- Two of these carry a 45 kg brush deck on its lifting links. x is forward from the machine's swivel axis, z up from the floor, deck down.
- Foot: stands on the deck's stainless base plate, top face at z 62; free length there x 85 to 240.
- Links: two pivots at (116.4, 330) and (116.4, 284), each in a flanged bush of 12 mm outside diameter.
- Actuator: a 25 mm round boss is welded to one upright's face at (116, 370) and brings in up to 3,000 N, 29 mm outside that face. This is a push forward that rises at 15 degrees with the deck down and at 30 with it raised. Lifting takes 1,400 N of it.
- A 16 mm cross tube joins the pair at (130, 307); its closed inside must be vented.
- Water tubes cross at (205, 102) and need a 20 mm hole.
- Sensors beside the upper part leave x 90 to 150 free. The top stays below z 410.
- Wash water and detergent. 600 a year.

The foot wants length for its weld and the top has little room, so the plate is broad below and narrow above. It is 136 mm long on the base plate and slopes in to a column 56 mm wide, from x 92 to 148, that ends at z 386. 

The actuator pushes 40 mm above the upper pivot, which makes about 116 N m there. Through the 12 mm bush hole, an 8 mm plate sees about 30 MPa. The push also runs 33 mm beside the plate's middle and twists it, with about 88 MPa of shear. With the deck raised the twist falls to about 79 MPa, but half of the push, 1,500 N, then points up and bends the plate sideways with 50 N m, or about 105 MPa through the hole. The forward part, 2,600 N, still adds about 26 MPa at the upper pivot. Together that is up to 190 MPa, against a yield of 210 for stainless 304. A column 44 mm wide would see up to 260 MPa and be about 25% too weak for full force, though lifting takes less than half of it.

I take stainless 304, which welds to the base plate and lives in the wash water. The plates are laser-cut, and the two bush holes are reamed, since their spacing keeps the deck level. A 6 mm hole vents the cross tube, and a 20 mm hole passes the water tubes.

CAD program (CadQuery, mm):

```python
"""Deck upright, drawn flat: x is forward, y is the height above the floor (the brief's z), and the thickness runs along z."""

import math
import cadquery as cq


def sin(a):
    return math.sin(math.radians(a))


def cos(a):
    return math.cos(math.radians(a))


def polar(r, a, about=(0, 0)):
    return about[0] + r * cos(a), about[1] + r * sin(a)


LEAD_HOLE = 20  # where one cable or hose passes an 8 mm plate
LINK_L = 170
LINK_T = 8
BUSH_D = 12
DECK_LIFT = 70  # at the foot of an 8 degree ramp the front brush needs 62
DECK_SWING = math.degrees(math.asin(DECK_LIFT / 2 / LINK_L))
DECK_PIVOTS = [(-50, 365), (-50, 319)]
DECK_PINS = [polar(LINK_L, -DECK_SWING, p) for p in DECK_PIVOTS]
DECK_TIE = (130, (DECK_PINS[0][1] + DECK_PINS[1][1]) / 2)
RAM_BASE = (116, 370)
PAN_Z = 56
PAN_T = 6
PAN_TOP = PAN_Z + PAN_T
MANIFOLD_AT = (205, 0)
MANIFOLD_Z = 98
NOZZLE_WAY = (MANIFOLD_AT[0], MANIFOLD_Z + 4)

# the column is 56 wide, since the actuator pushes beside the plate and bends and twists it
# a third number rounds that corner
outline = [(92, PAN_TOP), (228, PAN_TOP), (228, 120, 15), (148, 222, 30), (148, RAM_BASE[1] + 16, 15), (92, RAM_BASE[1] + 16, 15)]

plate = (
    cq.Workplane("XY")
    .polyline([p[:2] for p in outline])
    .close()
    .pushPoints(DECK_PINS)
    .circle(BUSH_D / 2)
    .pushPoints([NOZZLE_WAY])
    .circle(LEAD_HOLE / 2)
    .pushPoints([DECK_TIE])
    .circle(6 / 2)  # vents the tie
    .extrude(LINK_T)
)
for p in outline:
    if len(p) > 2:
        corner = cq.selectors.NearestToPointSelector((p[0], p[1], LINK_T / 2))
        plate = plate.edges("|Z").edges(corner).fillet(p[2])

result = plate
```
